Each end of a 25 mm toothed belt, 1.18 mm thick above its teeth, is pressed on a toothed plate, and the part wanted here does the pressing and also draws the belt tight against a pull of up to 510 N. Measured from the slide's middle and the machine bed, the toothed plate's top is 36.5 mm high, with M3 threads 46.5 and 58.5 mm along and 15 mm either side; the plate is free to slide along the tunnel round it, which is 38 mm wide and has its roof at 42.6 mm as far as 60 mm along, where the slide's end face offers an M4 thread 46.1 mm high. The tension must be adjustable and then stay put for thousands of kilometres, and 4,000 pieces are needed a year.

The belt lies below the tunnel's roof, but the thread that pulls it lies above, so the clamp is an angle: a flat foot on the belt and a lug that stands up beyond the slide's end face. An angle extrusion in 6063-T6, sawn to 37.6 mm, gives this shape with little milling.

A channel under the foot, 25.4 mm wide, guides the belt and is 0.15 mm shallower than the belt is thick there. So the four M3 screws squeeze the belt by a set amount.

The lug is 7 mm thick and stands 6 mm from the slide's end, which is the room for tensioning. An M4 screw through its middle draws the clamp inward. Two threaded M4 holes, 8 mm either side, take set screws that push back against the slide and lock the setting.

The part in FreeCAD (millimetres):

```python
"""Belt clamp."""

import math
import FreeCAD as App
import Part
from FreeCAD import Vector

SIDES = (1, -1)
CLEAR = {3: 3.4, 4: 4.5}  # ISO 273, medium
NECK_Z = 42.6
TUNNEL_W = 38
BELT_PITCH, BELT_W, BELT_BACK, BELT_LAND = 3, 25, 0.8, 0.38  # HTD 3M; back and land from the cords
TEETH = 28
FEED = TEETH * BELT_PITCH  # a turn
PITCH_R = FEED / (2 * math.pi)
AXLE_Z = 23.5
BELT_Z = AXLE_Z + PITCH_R
CLAMP_W = TUNNEL_W - 0.4
CLAMP_Z1 = NECK_Z - 0.2
CLAMP_X0 = 40.5
CLAMP_CHANNEL = BELT_W + 0.4
CHANNEL_Z = BELT_Z + BELT_BACK - 0.15  # presses the belt's back
LUG_X, LUG_T, LUG_Z = 66, 7, 49.7
CLAMP_SCREWS = [(x, side * 15) for x in (46.5, 58.5) for side in SIDES]
CLAMP_SINK_D = 6
CLAMP_SINK = 3.1
TENSION_Z = 46.1
LOCK_Y = 8


def bore(part, at, along, d, deep):
    """Sinks a plain hole into the part in hand."""
    return part.cut(Part.makeCylinder(d / 2, deep, Vector(*at), Vector(*along)))


def clamp_section():
    """The angle extrusion of the belt clamp, in the slide's x and z."""
    sole = BELT_Z - BELT_LAND
    points = [(CLAMP_X0, sole), (LUG_X + LUG_T, sole), (LUG_X + LUG_T, LUG_Z), (LUG_X, LUG_Z), (LUG_X, CLAMP_Z1), (CLAMP_X0, CLAMP_Z1)]
    return Part.Face(Part.makePolygon([Vector(x, -CLAMP_W / 2, z) for x, z in points + points[:1]]))


clamp = clamp_section().extrude(Vector(0, CLAMP_W, 0))
clamp = clamp.makeFillet(0.8, [e for e in clamp.Edges if abs(e.Length - CLAMP_W) < 1e-4])  # the edges along y

# channel for the belt
clamp = clamp.cut(Part.makeBox(2 * LUG_X, CLAMP_CHANNEL, 2 * BELT_PITCH, Vector(0, -CLAMP_CHANNEL / 2, CHANNEL_Z - 2 * BELT_PITCH)))

for x, y in CLAMP_SCREWS:
    clamp = bore(clamp, (x, y, CLAMP_Z1), (0, 0, -1), CLEAR[3], CLAMP_Z1)
    clamp = bore(clamp, (x, y, CLAMP_Z1), (0, 0, -1), CLAMP_SINK_D, CLAMP_SINK)

for y, d in ((0, CLEAR[4]), (LOCK_Y, 4), (-LOCK_Y, 4)):
    clamp = bore(clamp, (LUG_X, y, TENSION_Z), (1, 0, 0), d, LUG_T)

result = clamp
Part.show(result)
```
